Fixed can of a robot joint, 80 mm outside, 2,000 a year. Millimetres; heights run forward from the cover joint; connectors face 90°. It carries 44 N m, 100 N m tilting and motor heat.

- Cover: 70 socket, 1.7 deep; six M2.5x10, 4.9 in the cover, 56° apart about 270°.
- Board tab: 37.5 wide, 33.8 out, up to 1.4. Plugs: 35.2 out, up to 3.5.
- Bearing carrier: 68.3 spigot at 6 to 8; ears 4.6 wide, 2 thick, seat at 4.4; M2x6, radius 36.2, at 35, 145, 210, 330°.
- Stator: 68 x 13, front at 26, windings 4 beyond; 5.8 round rib, radius 32, 75°.
- Bearing: 22 x 6, front at 40.5, 83 N either way. Seal: 22 x 7, from 42.
- Gear brim at 34: 60 socket, 2.1 deep, O-ring 63 x 1, twelve M3x25 from 0°, 18.5 above; four M3 heads from 45°. Gear bore 41.7; in it the wave generator turns, from 50 forward.

Cover and gear screws: 74 circle.

Heat and weight call for aluminium, and the shape is round, so it is turned from 6061-T6 bar and then milled and tapped from both ends.

The carrier, stator and bearing bores all open to the rear, so one chucking can cut them on one axis. The carrier's seat is 0.3 mm wider than the stator, which passes without touching. The stator stops on a 1 mm shoulder; two shallow grooves hold its epoxy, and a 6 mm keyway takes the rib.

Thrust is held by a 1.5 mm lip in front of the bearing and a circlip groove behind it. The 27 mm boss leaves 2.5 mm round the bearing and clears the gear's bore.

In front, a 59.99 mm pilot centres the gear, and notches 4 mm deep take the four screw heads. Eight half-round cooling grooves are only 1 mm deep, because that leaves 0.5 mm over the M3 threads.

The part in CadQuery (millimetres):

```python
"""Housing."""

import math
import cadquery as cq

BODY_D = 80
EDGE = 0.3  # broken edges and small lead-ins
LEAD_IN = 0.5
PILOT_PLAY = 0.01  # off the diameter of each spigot that centres a bearing or gear: the middle of h6
COVER_PLAY = 0.1
TAP_RUN = 2  # pitches of thread past a screw's tip
SCREWS = {2: (3.8, 1.5, 0.4, 2.4), 2.5: (4.5, 2, 0.45, 2.9), 3: (5.5, 2.5, 0.5, 3.4), 4: (7, 3, 0.7, 4.5)}
RING_SCREW = (3, 25)
COVER_SCREW = (2.5, 10)
INNER_SCREW = (2, 6)
RING_PCD, RING_SCREWS = 74, 12
BRIM_SCREWS, BRIM_SCREW_START = 4, 45
CORD, GROOVE_W, GROOVE_DEPTH = 1, 1.5, 0.75
BRIM_ORING = 63
COVER_H = 7.5
COVER_PCD, COVER_SCREW_PITCH = 74, 56
COVER_SCREW_ANGLES = [270 + (k - 2.5) * COVER_SCREW_PITCH for k in range(6)]  # the wide gap lies across the connectors
COVER_SLOT_DEPTH = 2.6
CUTOUT_W, CUTOUT_Y, CUTOUT_R = 38.5, 24.5, 2.5
HOUSING_L = 34
RIB_GROOVES, RIB_PITCH, RIB_FIRST, RIB_GROOVE_W = 8, 3, 5.5, 2
RIB_GROOVE_DEPTH = RIB_GROOVE_W / 2  # half round, which leaves a wall over the screw holes
RIB_EDGE, RIB_EDGE_D = 0.15, 3  # a shallow cove of this diameter breaks both edges of each groove
NOTCH_W, NOTCH_DEPTH = 6.2, 4  # for the heads of the brim screws
FLAT_Y, FLAT_DEPTH = 35.2, 3.5  # room for the plugs
REAR_PILOT_D, PILOT_H, FRONT_PILOT_D, FRONT_PILOT_H = 70, 1, 60, 1.6
STATOR_SEAT, STATOR_RIM, FRONT_WALL = 26, 1, 2.5
CARRIER_SEAT_D, CARRIER_SEAT_L = 68.3, 10  # wider than the stator, which passes it without touching
GLUE_GROOVES, GLUE_GROOVE_W, GLUE_GROOVE_DEPTH = (15.5, 21), 2, 0.2  # hold the stator's epoxy
STATOR_KEY_ANGLE = 75
STATOR_KEYWAY_D = 6
STATOR_KEYWAY_DEPTH = 1
FRONT_SEAT, LIP_D, LIP_T, BOSS_D = 40.5, 19, 1.5, 27  # seat of the front bearing and the lip behind the seal
POCKET_DEPTH, EAR_POCKET_W, TAB_POCKET_Y, TAB_POCKET_R = 4.4, 5, FLAT_Y - 0.9, 3  # for the carrier's ears and the board's tab
STATOR_D = 68
FRONT_BEARING = (10, 22, 6, 13.8, 14.4)
CIRCLIP_GROOVE_D = 23
CIRCLIP_GROOVE_W = 1.1
SEAL_OD = 22
SEAL_ROOM = 7.3
SEAL_LEAD_ANGLE = 20
SEAL_LEAD_L = 1.3
EAR_ANGLES = (35, 145, 210, 330)
EAR_R = 36.2
EAR_T = 2
BRIM_T = 2.5
OUTER_RING_H = 16
BOSS_TOP = FRONT_SEAT + LIP_T + SEAL_ROOM
RIB_EDGE_DEPTH = RIB_EDGE_D / 2 - math.sqrt((RIB_EDGE_D / 2) ** 2 - (RIB_GROOVE_W / 2 + RIB_EDGE) ** 2)
STATOR_KEY_R = STATOR_D / 2 + STATOR_KEYWAY_DEPTH - STATOR_KEYWAY_D / 2
SEAL_TAPER = 2 * math.tan(math.radians(SEAL_LEAD_ANGLE))  # on the diameter
SEAL_MOUTH_D = SEAL_OD + SEAL_TAPER * SEAL_LEAD_L


def polar(radius, angle):
    return radius * math.cos(math.radians(angle)), radius * math.sin(math.radians(angle))


def circle_of(pcd, count):
    return [polar(pcd / 2, 360 * k / count) for k in range(count)]


def thread_depths(screw, grip):
    """Depth of the thread and of the drilled hole for a screw that first passes through grip."""
    d, length = screw
    thread = length - grip + TAP_RUN * SCREWS[d][2]
    return thread, thread + 1.6 * SCREWS[d][2]


RING_HOLES = circle_of(RING_PCD, RING_SCREWS)
BRIM_ANGLES = [BRIM_SCREW_START + 360 * k / BRIM_SCREWS for k in range(BRIM_SCREWS)]
COVER_HOLES = [polar(COVER_PCD / 2, a) for a in COVER_SCREW_ANGLES]
EAR_HOLES = [polar(EAR_R, a) for a in EAR_ANGLES]
RING_THREAD = thread_depths(RING_SCREW, OUTER_RING_H + BRIM_T)
COVER_THREAD = thread_depths(COVER_SCREW, COVER_H - COVER_SLOT_DEPTH)
EAR_THREAD = thread_depths(INNER_SCREW, EAR_T)


def chamfered(corners):
    """Points (radius, height) through corners (diameter, height) or (diameter, height, chamfer)."""
    points, outline = [cq.Vector(c[0] / 2, c[1]) for c in corners], []
    for k, (corner, at) in enumerate(zip(corners, points)):
        neighbours = (points[k - 1], points[(k + 1) % len(points)])
        outline += [at + (other - at).normalized() * corner[2] for other in neighbours] if len(corner) > 2 else [at]
    return [(p.x, p.y) for p in outline]


def half_section(*corners):
    """A sketch to revolve about z."""
    return cq.Workplane("XZ").polyline(chamfered(corners)).close()


def tapped(screw, depths):
    """Solid of a blind tapped hole below z = 0 with its drill point."""
    d, (thread, depth) = screw[0], depths
    drill = d - SCREWS[d][2]
    point = (0, -depth - drill / 2 / math.tan(math.radians(59)))
    return half_section((0, 0), (d, 0), (d, -thread), (drill, -thread), (drill, -depth), point).revolve()


def placed(tool, points, height=0):
    """Copies of a tool at points on a level."""
    level = cq.Workplane("XY", origin=(0, 0, height))
    return level.pushPoints(points).eachpoint(lambda loc: tool.val().moved(loc))


def open_slots(radius, angles, width, way, height):
    """Radial slots with their round end at radius, that run outward (way 1) or inward (way -1)."""
    slots = cq.Workplane("XY", origin=(0, 0, height))
    for angle in angles:
        slots = slots.moveTo(*polar(radius + way * width, angle)).slot2D(3 * width, width, angle)
    return slots


def oring_groove(bore, face, way):
    """Half section of the groove in a face at that height; way: 1 if the metal lies above it."""
    inner, outer, floor = bore + CORD - GROOVE_W, bore + CORD + GROOVE_W, face + way * GROOVE_DEPTH
    return half_section((inner, face), (outer, face), (outer, floor), (inner, floor))


front_pilot, rear_pilot, wall = FRONT_PILOT_D - PILOT_PLAY, REAR_PILOT_D - COVER_PLAY, HOUSING_L - FRONT_WALL
winding_room, bearing_d = STATOR_D - 2 * STATOR_RIM, FRONT_BEARING[1]
clip_at = FRONT_SEAT - FRONT_BEARING[2]
housing = half_section(
    (CARRIER_SEAT_D, -PILOT_H, EDGE), (rear_pilot, -PILOT_H, EDGE), (rear_pilot, 0), (BODY_D, 0, EDGE), (BODY_D, HOUSING_L, EDGE),
    (front_pilot, HOUSING_L), (front_pilot, HOUSING_L + FRONT_PILOT_H, EDGE), (BOSS_D, HOUSING_L + FRONT_PILOT_H), (BOSS_D, BOSS_TOP, LEAD_IN),
    (SEAL_MOUTH_D, BOSS_TOP), (SEAL_OD, BOSS_TOP - SEAL_LEAD_L), (SEAL_OD, FRONT_SEAT + LIP_T), (LIP_D, FRONT_SEAT + LIP_T), (LIP_D, FRONT_SEAT), (bearing_d, FRONT_SEAT),
    (bearing_d, clip_at), (CIRCLIP_GROOVE_D, clip_at), (CIRCLIP_GROOVE_D, clip_at - CIRCLIP_GROOVE_W), (bearing_d, clip_at - CIRCLIP_GROOVE_W),
    (bearing_d, wall, EDGE), (winding_room, wall), (winding_room, STATOR_SEAT), (STATOR_D, STATOR_SEAT),
    (STATOR_D, CARRIER_SEAT_L + LEAD_IN), (CARRIER_SEAT_D, CARRIER_SEAT_L),
).revolve()
for at in GLUE_GROOVES:
    housing = housing.cut(
        cq.Workplane("XY", origin=(0, 0, at)).circle(STATOR_D / 2 + GLUE_GROOVE_DEPTH).extrude(GLUE_GROOVE_W)
    )
housing = housing.cut(
    cq.Workplane("XY").moveTo(*polar(STATOR_KEY_R, STATOR_KEY_ANGLE)).circle(STATOR_KEYWAY_D / 2).extrude(STATOR_SEAT)
)

# cooling grooves
cove_r = BODY_D / 2 + RIB_EDGE_D / 2 - RIB_EDGE_DEPTH
for k in range(RIB_GROOVES):
    at = RIB_FIRST + k * RIB_PITCH
    housing = housing.cut(cq.Workplane("XZ").moveTo(BODY_D / 2, at).circle(RIB_GROOVE_DEPTH).revolve())
    housing = housing.cut(cq.Workplane("XZ").moveTo(cove_r, at).circle(RIB_EDGE_D / 2).revolve())

housing = housing.cut(oring_groove(BRIM_ORING, HOUSING_L, -1).revolve())
housing = housing.cut(open_slots(RING_PCD / 2, BRIM_ANGLES, NOTCH_W, 1, HOUSING_L).extrude(-NOTCH_DEPTH))
housing = housing.cut(
    cq.Workplane("XY", origin=(0, FLAT_Y, 0)).box(BODY_D, BODY_D, FLAT_DEPTH, centered=(True, False, False))
)
housing = housing.cut(open_slots(EAR_R, EAR_ANGLES, EAR_POCKET_W, -1, POCKET_DEPTH).extrude(-POCKET_DEPTH - PILOT_H))
housing = housing.cut(
    cq.Workplane("XY", origin=(0, 0, -PILOT_H))
    .box(CUTOUT_W, TAB_POCKET_Y, POCKET_DEPTH + PILOT_H, centered=(True, False, False))
    .edges("|Z")
    .fillet(TAB_POCKET_R)
)
# the pilot stops beside the headers
housing = housing.cut(
    cq.Workplane("XY", origin=(0, CUTOUT_Y, -PILOT_H))
    .box(CUTOUT_W, BODY_D / 2, PILOT_H, centered=(True, False, False))
    .edges("|Z")
    .fillet(CUTOUT_R)
)

cover_tap = tapped(COVER_SCREW, COVER_THREAD).rotate((0, 0, 0), (1, 0, 0), 180)
ear_tap = tapped(INNER_SCREW, EAR_THREAD).rotate((0, 0, 0), (1, 0, 0), 180)
housing = housing.cut(placed(tapped(RING_SCREW, RING_THREAD), RING_HOLES, HOUSING_L))
housing = housing.cut(placed(cover_tap, COVER_HOLES))
housing = housing.cut(placed(ear_tap, EAR_HOLES, POCKET_DEPTH))

result = housing
```
